We need 6,000 a year of a fixed axle on which a track wheel of a small mover turns. Measured from the axle's middle, two sealed ball bearings (20 mm bore, 12 mm wide) have their inner faces at ±55 mm. Two 5 mm steel bars with 20.3 mm holes hold the axle, their inner faces at ±68 mm, with a 1 mm shim between each bearing and its bar. The axle must not work its way out of the bars. The harder-loaded bearing puts about 2.5 kN on it at the drive's peak pull. It sees mud and rain, and the whole machine is lifted by one person, so mass counts.

The bearings sit close to the bars, so bending is small: 2.5 kN over 9.5 mm, bearing centre to bar centre, is 24 N m. That allows a hollow axle. It is turned from C45 and drilled 14 mm, 138 mm deep from one end, which takes out 167 g. The drilled 20 mm journal still has a section modulus of 597 mm³, so the stress is 40 MPa.

The middle is 24 mm across and 110 mm long, and its shoulders set the distance between the bearings. The journals are 20.01 mm for a light press in the inner rings.

Grooves 19 mm across and 1.3 mm wide start at ±73.3 mm, just outside the bars, for standard 20 mm circlips, so the axle needs no thread. The overall length is 153 mm. The surface is blackened, which hardly changes the fits. But blackening alone does not keep rust off in mud and rain, and the bore is open at one end. So the bore and the bare ends are coated with cavity wax once the wheel is mounted and both circlips are on, and the bore is closed with a 14 mm push-in plastic plug. This is done before the track unit goes onto the machine, whose body then stands only 4.5 mm from the bored end. The plug's head is therefore at most 3 mm thick, and at most 18 mm across, so that the circlip still passes over it.

The model, in build123d:

```python
"""Axle. Fixed axle; the journals take 6004 bearings and DIN 471 circlips. It is drilled light from its inner end."""

from build123d import *

UP = (Align.CENTER, Align.CENTER, Align.MIN)
TRACK_Y = 138
HUB_L = 134
BEARING_BORE = 20
BEARING_W = 12
JOURNAL_D = BEARING_BORE + 0.01
AXLE_L = 153
AXLE_BODY_D = 24
AXLE_GROOVE_D = 19
AXLE_CLIP_T = 1.2
AXLE_BORE, AXLE_BORE_L = 14, 138
BAR_T = 5
FRAME_OUT_Y = 206


def turned(*points):
    """A half section in the XZ plane, from (radius, z) corners."""
    with BuildSketch(Plane.XZ) as section:
        Polygon(*points, align=None)
    return section.sketch


AXLE_GROOVE_Z = FRAME_OUT_Y + BAR_T + 0.3 - TRACK_Y

end, shoulder, r, c = AXLE_L / 2, HUB_L / 2 - BEARING_W, JOURNAL_D / 2, 0.5
half = [(AXLE_BODY_D / 2, shoulder), (r, shoulder), (r, AXLE_GROOVE_Z), (AXLE_GROOVE_D / 2, AXLE_GROOVE_Z), (AXLE_GROOVE_D / 2, AXLE_GROOVE_Z + AXLE_CLIP_T + 0.1),
        (r, AXLE_GROOVE_Z + AXLE_CLIP_T + 0.1), (r, end - c), (r - c, end), (0, end)]
section = turned(*[(x, -z) for x, z in half[::-1]], *half)
with BuildPart() as axle:
    revolve(section, Axis.Z)
    with Locations((0, 0, -end)):
        Cylinder(AXLE_BORE / 2, AXLE_BORE_L, align=UP, mode=Mode.SUBTRACT)  # waxed and plugged at assembly

result = axle.part
```
